- Carries the rotor of a 1,500 rpm alternator between the engine's coupling discs and one rear bearing. x runs rearward from the engine housing's face, in mm.
- Shrunk on by 0.1: coupling hub Ø110, x −10 to 75; fan Ø120, 75–160; rotor core Ø120, 335–795, with loose end plates out to 329 and 801; balance disc Ø84, 1,020–1,032.
- Discs centre on Ø110, x −25.4 to −19.4.
- Slid on: lead cleat Ø100, 930–940; exciter hub Ø59.95, 1,135–1,245, with 2 mm circlip.
- 6314 bearing Ø70, 1,062–1,097, with 2.5 mm circlip.
- DIN 6885 keys in line: 28 x 80 at 30.5, 18 x 70 at 118, 32 x 360 at 565, 18 x 80 at 1,188.
- Field leads enter at x 975, 45° from the keys, in a Ø25 hose, and leave the rear end in a Ø29.8 bush.
- 14 kN m, where the coupling slips; rotor weight 4.8 kN; air gap 2 mm; 500 a year.

Pieces go on from both ends, so the diameters fall away from a 136 mm collar between fan and core. Fan, hub and discs come from the front, the rest from the rear. The shrunk pieces, the bearing and the exciter hub each have a shoulder to stop at.

The shaft is C45, turned between centres, milled for the keys and ground at the seats. Reliefs 4 mm wide at the ground shoulders let the wheel run out.

Inside the hub's keyway a 90 mm circle remains: 16 x 14 kN m / (π x 90³) = 98 MPa, which C45 bears. Even a plain 100 mm bar would sag only 4,800 x 1,100³ / (48 x 206,000 x 4.9 million) = 0.13 mm, little beside the 2 mm gap.

A 30 mm bore, 295 mm deep, takes the leads under the bearing and leaves 20 mm of steel round it there. The least is 8 mm, under the exciter hub's keyway. The bore meets the 25 mm cross hole. Both mouths are chamfered by 3 mm.

CAD program (build123d, mm):

```python
"""Shaft. The program's z is the brief's x, with the same zero; its own +x points to the keyways."""

from math import cos, radians, sin
from build123d import *

CORE_X = 335
CORE_L = 460
KEY_ANGLE = 90
DAMPER_PLATE_T = 6
POLE_X = CORE_X - DAMPER_PLATE_T
POLE_MID_X = CORE_X + CORE_L / 2
FAN_X = 75
FAN_HUB_L = 85
NOSE_X, NOSE_D = -37, 110
FAN_SEAT_D, COLLAR_D, CORE_SEAT_D, NECK_D, ABUTMENT_D, TAIL_D = 120, 136, 120, 100, 84, 60
NECK_X, ABUTMENT_X, TAIL_END_X = 805, 1020, 1255
BEARING_X = 1062
BEARING_BORE = 70
BEARING_W = 35
LEAD_BORE_D, CROSS_HOLE_D, LEAD_HOLE_X, LEAD_ANGLE = 30, 25, 975, KEY_ANGLE - 45
LEAD_BORE_L, LEAD_MOUTH = TAIL_END_X - LEAD_HOLE_X + 15, 3
RELIEF_W, RELIEF_DEPTH, RELIEF_R, SHOULDER_R = 4, 0.4, 1.2, 5  # DIN 509 E 1.2 x 0.4 at ground seats
KEYS = {  # DIN 6885 A: width, height, length, depth in the shaft, seat diameter, station of the middle
    "hub": (28, 16, 80, 10, NOSE_D, 30.5),
    "fan": (18, 11, 70, 7, FAN_SEAT_D, 118),  # a light key: the fan takes about 15 N m
    "core": (32, 18, 360, 11, CORE_SEAT_D, POLE_MID_X),
    "exciter": (18, 11, 80, 7, TAIL_D, 1188),
}
EXC_HUB_X0 = 1135
EXC_HUB_X1 = 1245
CIRCLIPS = {"bearing": (BEARING_X + BEARING_W, 67, 81, 2.5), "exciter": (EXC_HUB_X1, 57, 70, 2)}  # DIN 471: station, groove, outside, thickness
CIRCLIP_PLAY = 0.15
HUB_CLOSING = 0.05  # the exciter hub's bore closes by this when its core is shrunk on
SHAFT_STEPS = [  # diameter, up to, ground
    (NOSE_D, FAN_X, True), (FAN_SEAT_D, FAN_X + FAN_HUB_L, True), (COLLAR_D, POLE_X, False), (CORE_SEAT_D, NECK_X, True), (NECK_D, ABUTMENT_X, False),
    (ABUTMENT_D, BEARING_X, True), (BEARING_BORE + 0.02, EXC_HUB_X0, True), (TAIL_D - HUB_CLOSING, TAIL_END_X, True)]


def polar(r, angle):
    return r * cos(radians(angle)), r * sin(radians(angle))


def annulus(outer_r, inner_r, z=0):
    with BuildSketch(Plane.XY.offset(z)) as s:
        Circle(outer_r)
        Circle(inner_r, mode=Mode.SUBTRACT)
    return s.sketch


def section(points, plane=Plane.XZ):
    """A closed outline of (u, v) or (u, v, corner radius); on the usual plane it is a half section (r, z)."""
    with BuildSketch(plane) as s:
        with BuildLine():
            Polyline([p[:2] for p in points], close=True)
        make_face()
        for u, v, r in (p for p in points if len(p) == 3):
            fillet(s.vertices().sort_by_distance((u, v, 0))[0], r)
    return s.sketch


def wall_plane(r, angle, z):
    """Tangent to a round piece: its x along the axis, its z outward."""
    return Plane((*polar(r, angle), z), x_dir=(0, 0, 1), z_dir=(*polar(1, angle), 0))


def shaft_profile():
    """Each step ends in a chamfer, or at a shoulder in a radius or, if it is ground, a relief."""
    def end_of(d, x, inward, beyond, ground):
        r = d / 2
        if d > beyond:
            return [(r - 1, x), (r, x + inward)]
        if ground:
            return [(r - RELIEF_DEPTH, x, RELIEF_R), (r - RELIEF_DEPTH, x + inward * (RELIEF_W - 1.5)), (r, x + inward * RELIEF_W)]
        return [(r, x, SHOULDER_R)]
    steps = [(0, NOSE_X, False), *SHAFT_STEPS, (0, None, False)]
    return [point for (before, start, _), (d, end, ground), (after, *_) in zip(steps, steps[1:], steps[2:])
            for point in end_of(d, start, 1, before, ground) + end_of(d, end, -1, after, ground)[::-1]]


def centre_hole():
    return [(6, NOSE_X), (2.5, NOSE_X + 6), (2.5, NOSE_X + 12.5), (0, NOSE_X + 14)]  # for a 60 degree centre


def cross_hole():
    return wall_plane(NECK_D / 2, LEAD_ANGLE - KEY_ANGLE, LEAD_HOLE_X)


with BuildPart() as p:
    revolve(section([*centre_hole()[::-1], *shaft_profile(), (0, TAIL_END_X)], Plane.YZ), Axis.Z)
    for x, groove_d, outer_d, t in CIRCLIPS.values():
        extrude(annulus(outer_d / 2, groove_d / 2, x), t + CIRCLIP_PLAY, mode=Mode.SUBTRACT)
    for width, _, length, depth, seat_d, x in KEYS.values():
        with BuildSketch(wall_plane(seat_d / 2 - depth, 0, x)):
            SlotOverall(length, width)
        extrude(amount=depth + 1, mode=Mode.SUBTRACT)
    with Locations((0, 0, TAIL_END_X)):  # the field leads pass under the bearing
        CounterSinkHole(LEAD_BORE_D / 2, LEAD_BORE_D / 2 + LEAD_MOUTH, LEAD_BORE_L, 90)
    with Locations(cross_hole()):
        CounterSinkHole(CROSS_HOLE_D / 2, CROSS_HOLE_D / 2 + LEAD_MOUTH, NECK_D / 2, 90)

result = p.part
```
